- The right-hand member of a welded kitchen-robot frame. It carries one guide rod of a sliding grill.
- Measure from its front end. Two cross tubes, 31.75 mm square with 3 mm walls, butt against its inner side at 53 and 380 mm, flush above and below.
- Two rod blocks stand on its top at 10 and 403 mm. Each is 31.75 mm wide across the rail and 15.9 mm long.
- One block may take 400 N downward.
- Both ends get closed after cutting, by welded caps with a 3.2 mm vent hole each.
- Fat, steam and daily wiping.
- 150 pieces yearly.

Using the cross tubes' own section, 31.75 mm square with a 3 mm wall, makes the joints flush and adds no new stock. It also matches the width of the rod blocks, which then sit over both side walls.

The length follows from the blocks. Their outer faces lie 2.1 mm and 410.9 mm from the front end, so a rail of 413 mm leaves about 2 mm at each end for the weld.

The front block overhangs its cross tube by 27 mm. That gives 400 × 27 = 10.8 N·m, or under 4 MPa on a section modulus of about 2,840 mm³. Strength does not decide anything here.

The piece is 304 tube, sawn square, with no holes. Everything that meets it is welded on.

CAD program (FreeCAD, mm):

```python
"""Side rail, drawn where it lies in the robot: x to the right, y to the rear, z up from the floor. Its front end is at y = 40."""

import FreeCAD as App
import Part
from FreeCAD import Vector

TUBE, TUBE_WALL = 31.75, 3
FRAME_Z0 = 60
SIDE_X0, SIDE_Y0, SIDE_Y1 = 287, 40, 453


def rounded_bar(corner, w, h, length, radius):
    """A bar along y, with its four long edges rounded."""
    bar = Part.makeBox(w, length, h, corner)
    long_edges = [e for e in bar.Edges if e.BoundBox.YLength > length / 2]
    return bar.makeFillet(radius, long_edges)


def box_tube(corner, w, h, wall, length):
    outer = rounded_bar(corner, w, h, length, wall + 1)
    inner = rounded_bar(corner + Vector(wall, 0, wall), w - 2 * wall, h - 2 * wall, length, 1)
    return outer.cut(inner)


result = box_tube(Vector(SIDE_X0, SIDE_Y0, FRAME_Z0), TUBE, TUBE, TUBE_WALL, SIDE_Y1 - SIDE_Y0)
Part.show(result)
```
